An optical arm swings about an axis that may lie horizontal as its instrument turns, and this weight must offset the arm's heavy rear end with at least 0.4 N m about that axis. It hangs on an M6 rod that runs radially forward, 29 mm above the mounting plate, and reaches 124 mm from the axis; the arm's base, 10 mm thick, ends at 106 mm in a nose 34 mm wide and must stay clear through ±11° of swing. Neighbouring arms leave a space that turns with this one, 50 mm wide at 108 mm from the axis and 16 mm wide at 165 mm, between 5 and 45 mm above the plate, in vacuum at 115 K, for 25 arms a year.

The space narrows forwards, so the weight is a wedge: 38 mm wide for the first 13 mm, then tapering to 6 mm at a length of 47. It is 33 mm high.

Phosphor bronze makes the moment. The block holds about 40 cm³, or 0.355 kg, with its centre 127 mm from the axis: 0.355 × 9.81 × 0.127 = 0.44 N m. Steel of the same shape gives just under 0.40 N m, and aluminium about a third of the bronze.

The rear face stands 108.5 mm from the axis, ahead of the base's nose, so the weight can hang lower than the base's top. A blind M6 thread 22 mm deep takes the rod, which enters 15.5 mm; a locknut on the rod fixes the position. The block is milled from bar with straight sides and one tapped hole.

CAD program (CadQuery, mm):

```python
"""Counterweight. The origin is the middle of the rear face's lower edge, 108.5 ahead of the swing axis and 8 above the mounting plate; x points back to the axis, z up.
ROD_Z and WEIGHT_Z are heights from a level 7 below that plate."""

import cadquery as cq

PITCH = {2: 0.4, 2.5: 0.45, 3: 0.5, 4: 0.7, 5: 0.8, 6: 1}  # ISO 261 coarse
ROD_Z = 36
WEIGHT_L = 47
WEIGHT_STRAIGHT = 13
WEIGHT_W = 38
WEIGHT_NOSE = 6
WEIGHT_Z = 15
WEIGHT_H = 33
WEIGHT_THREAD = 22


def blind(at, m, depth):
    """A blind M thread drilled from the rear, with its tap drill two pitches deeper."""
    mouth = cq.Workplane("YZ", origin=at)
    thread = mouth.circle(m / 2).extrude(-depth)
    tap_drill = mouth.circle((m - PITCH[m]) / 2).extrude(-(depth + 2 * PITCH[m]))
    return thread.union(tap_drill)


side = [(0, WEIGHT_W / 2), (-WEIGHT_STRAIGHT, WEIGHT_W / 2), (-WEIGHT_L, WEIGHT_NOSE / 2)]
weight = (
    cq.Workplane("XY")
    .polyline(side + [(x, -y) for x, y in side[::-1]])
    .close()
    .extrude(WEIGHT_H)
    .cut(blind((0, 0, ROD_Z - WEIGHT_Z), 6, WEIGHT_THREAD))
)

result = weight
```
